- Carries a nozzle fork under a rotor arm. It hangs plumb for spraying and tilts 32 degrees inward by hand for transport, with a firm stop at each end.
- Datum: an M5 pivot bolt, level and across the arm, through an ear of the motor mount. The ear is 14 mm thick and its flat lower edge lies 6 mm below the bolt. It ends 13 mm inboard and runs on outboard.
- A spring clamps the holder on the ear with 620 N, through 15 mm washers, for friction.
- The fork has an 18 mm round stem, whose top end is 18 mm below the datum. It pulls out downward.
- An M4 thumb screw, square to the stem and 39 mm below the datum, must reach a groove in it. It is undone often.
- Spray mist and washing. 160 a year.

The ear's flat edge can serve as both stops, so I shape the holder's slot around it. Outboard the slot has a level floor, which meets the edge when the fork hangs plumb. Inboard the floor falls away at 32 degrees and lands on the same edge when the holder is tilted. No stop pin is needed.

The slot is 14.2 mm wide in a 24 mm body. That leaves two 4.9 mm cheeks, thin enough for the spring to press on the ear. Below, an 18.4 mm bore, 38 mm deep, takes the fork's stem, with a 1 mm chamfer at its mouth.

A thread in nylon would wear under a thumb screw, so a 12 mm boss is bored 5 mm for a brass insert. I print the holder in PA12 powder, since slot, bore and boss all face different ways. Nylon creeps under the washers, so the friction will fade and the bolt needs an occasional turn.

The part in FreeCAD (millimetres):

```python
"""Stem holder. Straddles the motor mount's ear, and tilts inward on its bolt for transport. The fork plugs into it, and a thumb screw holds it.
The origin is on the arm's axis, 39 mm above the pivot bolt; x points outboard and z up."""

import math
import FreeCAD as App
import Part
from FreeCAD import Vector

EAR_W = 14
EAR_Z = -45
EAR_SCREW_Z = -39
STEM_D, STEM_Z, HOLDER_END, THUMB_Z = 18, -55, -95, -78
STEM_TILT = 32
CLEAR = {3: 3.4, 4: 4.5, 5: 5.5, 6: 6.6, 8: 9}
Z = Vector(0, 0, 1)


def rod(d, a, b):
    a, b = Vector(*a), Vector(*b)
    return Part.makeCylinder(d / 2, (b - a).Length, a, b - a)


def outline(points, y=0):
    """A polygon at y, drawn in x and z."""
    corners = [Vector(px, y, pz) for px, pz in points]
    return Part.Face(Part.makePolygon(corners + corners[:1]))


def prism(y, points, depth):
    """Extrudes (x, z) points from y towards -y."""
    return outline(points, y).extrude(Vector(0, -depth, 0))


def turned(points):
    """Revolves (radius, height) points about the z axis."""
    return outline(points).revolve(Vector(0, 0, 0), Z, 360)


def lead_in(d, at, way, size=0.5):
    """A 45 degree chamfer at the mouth of a bore that runs from at along way."""
    return Part.makeCone(d / 2 + size, d / 2 - 0.1, size + 0.1, Vector(*at), way)


HOLDER_W = 24
HOLDER_D = 28
THUMB_BOSS = 19
STEM_SHORT = 2

seat = EAR_SCREW_Z - EAR_Z
knee, slope = seat * math.tan(math.radians(STEM_TILT / 2)), math.tan(math.radians(STEM_TILT))

cheeks = prism(HOLDER_W / 2, [(-11, STEM_Z + 2), (11, STEM_Z + 2), (7, EAR_SCREW_Z + 7), (-7, EAR_SCREW_Z + 7)], HOLDER_W)
# the two top edges that run along y
top = [e for e in cheeks.Edges if e.CenterOfMass.z > EAR_SCREW_Z + 6.9 and abs(e.CenterOfMass.x) > 6.9]
cheeks = cheeks.makeFillet(6, top)

part = cheeks.fuse(turned([(0, EAR_Z - 4), (HOLDER_D / 2 + 3, EAR_Z - 4), (HOLDER_D / 2 + 3, STEM_Z), (HOLDER_D / 2, STEM_Z - 5), (HOLDER_D / 2 - 1, HOLDER_END), (0, HOLDER_END)])).removeSplitter()
part = part.cut(prism(EAR_W / 2 + 0.1, [(20, 0), (20, EAR_Z), (knee, EAR_Z), (knee - 22, EAR_Z - 22 * slope), (knee - 22, 0)], EAR_W + 0.2))
part = part.fuse(rod(12, (0, 0, THUMB_Z), (0, -THUMB_BOSS, THUMB_Z))).removeSplitter()
part = part.cut(rod(STEM_D + 0.4, (0, 0, STEM_Z - STEM_SHORT), (0, 0, HOLDER_END)))
part = part.cut(lead_in(STEM_D + 0.4, (0, 0, HOLDER_END), Z, 1))
part = part.cut(rod(5, (0, 0, THUMB_Z), (0, -THUMB_BOSS, THUMB_Z)))
part = part.cut(rod(CLEAR[5], (0, -HOLDER_W, EAR_SCREW_Z), (0, HOLDER_W, EAR_SCREW_Z)))

result = part.removeSplitter()
Part.show(result)
```
